- Needed: 160 a year, four to a tracked robot.
- Holds a wheel's axle in the hull side and keeps mud out of the bearings.
- Datum: the inner edge of the axle's sealing collar, on the axle's centre line; outward is positive.
- Axle: 25 mm bearing seat inward from 0; collar 32 mm in diameter from 0 to 12. The wheel hub starts at 12.
- Bearings: two 6205 (25 × 52 × 15), with a 30 mm spacer between their inner rings.
- Seal: 32 × 52 × 7, on the collar.
- Hull side: 12 mm aluminium plate, outer face at -22, with a 70.3 mm hole and four M8 threads on a 90 mm circle.
- Load: 2 kN across the axle, at +38.
- A gearbox with its reaction arm may start at -65.

With the load 45.5 mm outside the outer bearing's middle and 45 mm between the bearings, the outer one carries 2 × 90.5 / 45 = 4.0 kN and the inner one 2.0 kN. A 6205 stands that.

Everything here is round, so I turn it from 6061 bar. Bearing and seal share the 52 mm diameter, so one bore serves both at the outer end. The two bearing seats are 51.98 mm, for a light press. A 46 mm shoulder, 30 mm long, stands between them and matches the inner spacer.

The 70 mm body fits the hull's hole and leaves 9 mm of wall around the inner bearing. Outside the flange it is 68 mm across, which leaves 8 mm around the outer bearing and the seal. The body runs from -60 to +9, which keeps it 5 mm off the gearbox's arm. A 12 mm flange, 108 mm across, rests on the outside of the hull, so the complete axle unit goes in from outside with four screws.

The model, in CadQuery:

```python
"""Axle housing. Two 6205 seats, and one for a 32 x 52 x 7 seal; z as on the axle."""

import cadquery as cq

CLEAR = {4: 4.5, 5: 5.5, 6: 6.6, 8: 9, 10: 11, 12: 12.2, 16: 16.3}
TIGHT = 0.01
AXLE_Y = 232
HOUSING_D = 70
HOUSING_PCD = 90
HOUSING_FLANGE = 12
BEARINGS = {"6205": (25, 52, 15, 33.6), "6003": (17, 35, 10, 22.8), "6201": (12, 32, 10, 18.4), "6001": (12, 28, 8, 17.1)}
BEARING_GAP = 30
HULL_Y = 210

BEARING_SPAN = BEARING_GAP + 2 * BEARINGS["6205"][2]

r, seat, wall, back = HOUSING_D / 2, BEARINGS["6205"][1] / 2 - TIGHT, HULL_Y - AXLE_Y, -BEARING_SPAN

housing = (
    cq.Workplane("XZ")
    .moveTo(seat + 0.5, back)
    .lineTo(r - 1, back)
    .lineTo(r, back + 1)
    .lineTo(r, wall)
    .lineTo(54, wall)
    .lineTo(54, wall + HOUSING_FLANGE - 1)
    .lineTo(53, wall + HOUSING_FLANGE)
    .lineTo(r + 1, wall + HOUSING_FLANGE)
    .tangentArcPoint((-2, 2))
    .lineTo(r - 1, 8)
    .lineTo(r - 2, 9)
    .lineTo(seat + 0.5, 9)
    .lineTo(seat, 8)
    .lineTo(seat, -15)
    .lineTo(23, -15)
    .lineTo(23, back + 15)
    .lineTo(seat, back + 15)
    .lineTo(seat, back + 1)
    .close()
    .revolve(360, (0, 0), (0, 1))
)

holes = (
    cq.Workplane("XY", origin=(0, 0, wall))
    .polarArray(HOUSING_PCD / 2, 45, 360, 4)
    .circle(CLEAR[8] / 2)
    .extrude(HOUSING_FLANGE)
)

result = housing.cut(holes)
```
